Cables rise through the middle of a robot's slewing joint, past greased gears that turn round them. A fixed sleeve must keep cables and grease apart. Heights are measured up the joint's axis from the floor.

- It hangs from a fixed shelf whose underside is at 140 mm. The shelf has a Ø55 bore up to 160, with a 1 mm chamfer at its lower mouth, and three M5 threads on Ø70 in its underside. Grease stands above the shelf.
- From 206 upward it passes turning parts with a Ø58 bore.
- A lip seal for a 55 mm shaft sits in the turning part, from 290 to 298.
- A motor flange lies above 302, and its edge passes 27.7 from the axis.
- The cables need a clear way of Ø45 with no sharp edge at either end.
- The joint turns ±170° at up to 148°/s.
- 300 a year.

Two diameters are given from outside: 55 for the seal and the shelf, and 45 for the cables. A Ø49 bore leaves a 3 mm wall and takes push-in nylon bushes that keep 45 clear. The lip rubs on the sleeve, so I use C45 steel; aluminium would wear sooner. All the main surfaces are round about one axis, which makes it a turned part.

A flange of Ø84 × 4 bears against the shelf's underside on three M5 screws. The sleeve enters from below, and its upper part is 0.04 under 55 so that it slides through. In the shelf's bore, at a height of 150, a groove for a 1.5 mm O-ring holds the grease back; 1.8 mm of wall stays under it.

The turning parts clear the sleeve by 1.5 mm all round. The top ends at 301, because the motor's edge would pass its wall by only 0.2 mm. The bottom ends at 124.

The top's outer chamfer is 2 mm deep and 3.5 mm long, for the seal. The lip needs a start at about Ø51 and 30° at most, or it may fold over as the sleeve is pushed up, and then leak; a plain 1 mm chamfer at 45° would start at Ø53. This one starts at Ø51, at just under 30°. The chamfer inside the top is 0.5 mm, which leaves 0.5 mm of flat between them. The full diameter ends at 297.5, still above the lip's edge.

The model, in FreeCAD:

```python
"""J1 sleeve."""

import math
import FreeCAD as App
import Part
from FreeCAD import Vector

PLAY = 0.04                           # comes off every pilot and spigot
LEAD = 0.5                            # lead-in chamfer
SQUEEZE = 0.8                         # what is left of a rubber gasket's or an O-ring's thickness when it is fitted
CLEAR = {3: 3.4, 4: 4.5, 5: 5.5, 6: 6.6, 8: 9, 10: 11, 12: 13.5}


def polar(radius, degrees):
    return radius * math.cos(math.radians(degrees)), radius * math.sin(math.radians(degrees))


def circle_of(centre, diameter, count, start=0):
    """Evenly spaced points of a bolt circle."""
    return [Vector(*centre) + Vector(*polar(diameter / 2, start + 360 * k / count), 0) for k in range(count)]


def broken(profile):
    """The corners (d, z) of a turned section as points on XZ; a third number chamfers that corner."""
    corners, out = [Vector(p[0] / 2, 0, p[1]) for p in profile], []
    for k, (p, here) in enumerate(zip(profile, corners)):
        sides = [corners[k - 1], corners[(k + 1) % len(corners)]]
        out += [here + (s - here).normalize() * p[2] for s in sides] if len(p) > 2 else [here]
    return out


def turned(profile):
    """The solid of a turned section."""
    points = broken(profile)
    section = Part.Face(Part.makePolygon(points + points[:1]))
    return section.revolve(Vector(0, 0, 0), Vector(0, 0, 1), 360)


def side_groove(bore, z):
    """The groove (d, from, to) of an O-ring that seals in a bore."""
    return bore - 2 * SQUEEZE * SIDE_RING, z - SIDE_GROOVE / 2, z + SIDE_GROOVE / 2


def tube(bore, outside, z0, z1):
    return [(bore, z0), (outside, z0), (outside, z1), (bore, z1)]


J1_MOTOR_Z = 302
SIDE_RING, SIDE_GROOVE = 1.5, 2.15     # cord of an O-ring that seals radially, and the width of its groove
SHELF_UNDER = 140
SLEEVE_D = 55
SLEEVE_BOLTS = (70, 3)
SLEEVE_FOOT, SLEEVE_TOP, SLEEVE_BORE = 124, J1_MOTOR_Z - 1, 49                              # the harness turns freely in it, with a bush at each end; it ends below the J1 motor's flange
SEAL_LEAD = (2, 3.5)                  # depth and length of the top's outer chamfer, which opens the seal's lip
J1_SLEEVE = [(SLEEVE_BORE, SLEEVE_FOOT, 1), (SLEEVE_D, SLEEVE_FOOT, LEAD), (SLEEVE_D, SHELF_UNDER - 4), (84, SHELF_UNDER - 4, LEAD), (84, SHELF_UNDER),
             (SLEEVE_D - PLAY, SHELF_UNDER), (SLEEVE_D - PLAY, SLEEVE_TOP - SEAL_LEAD[1]),
             (SLEEVE_D - PLAY - 2 * SEAL_LEAD[0], SLEEVE_TOP), (SLEEVE_BORE, SLEEVE_TOP, LEAD)]
screws = [Part.makeCylinder(CLEAR[5] / 2, 5, point) for point in circle_of((0, 0, SHELF_UNDER - 4.5), *SLEEVE_BOLTS)]
SLEEVE_RING_Z = 150
SLEEVE_GROOVE = side_groove(SLEEVE_D, SLEEVE_RING_Z)

sleeve = turned(J1_SLEEVE)
for screw in screws:
    sleeve = sleeve.cut(screw)
sleeve = sleeve.cut(turned(tube(SLEEVE_GROOVE[0], SLEEVE_D + 1, *SLEEVE_GROOVE[1:])))

result = sleeve
Part.show(result)
```
